The long drive chain of a rail grinding cart stretches, and this part takes up the slack by pushing its lower run upward while the chain slides over it. The chain is 06B, 10.8 mm wide, and runs at up to 0.36 m/s. The part sits between two side plates whose inner faces are 25 mm apart. An M5 screw clamps it there, through a steel sleeve 10 mm outside and 25 mm long that is pressed into the part. The screw can be set anywhere along 30 mm of height. At its lowest setting the chain's underside is 12 mm above the screw's axis, and the part should just reach it. The pocket round it is 26 mm wide, with a floor 14 mm below the axis. At full lift the chain can press with about 370 N. Expect dust and rain, with little oil. We need 40 a year.

A chain sliding on a fixed part needs a plastic that runs with little oil, so I choose acetal. Rod of 24 mm touches the chain at the lowest setting and leaves 1 mm each side in the pocket. It only has to be sawn and drilled. Being round, it can be turned to a fresh side when the chain has worn a groove.

The bore is 9.9 mm, which gives the 10 mm sleeve a light press fit, and one end has a small lead-in for it. The chain's 370 N over 10 x 24 mm of sleeve is only 1.5 MPa.

I make it 24 mm long, so the sleeve stands out 0.5 mm at each end. The screw then clamps steel against the side plates. If it clamped the acetal, the plastic would creep and the setting would slip.

The part in CadQuery (millimetres):

```python
"""Snubber. The lower run slides over it. When it is worn, it is turned to a fresh side."""

import cadquery as cq

TRUNK_W = 25
SNUBBER_D = 24
SNUBBER_BORE = 9.9
SNUBBER_GAP = 0.5


def lead_in(body, size=0.5):
    """Breaks the upper edge of the bore."""
    return body.faces(">Z").edges(cq.selectors.RadiusNthSelector(0)).chamfer(size)


def sleeve(outer, bore, z0, z1):
    """A plain ring about z."""
    return cq.Workplane("XY", origin=(0, 0, z0)).circle(outer / 2).circle(bore / 2).extrude(z1 - z0)


snubber = sleeve(SNUBBER_D, SNUBBER_BORE, SNUBBER_GAP, TRUNK_W - SNUBBER_GAP)
snubber = lead_in(snubber)

result = snubber
```
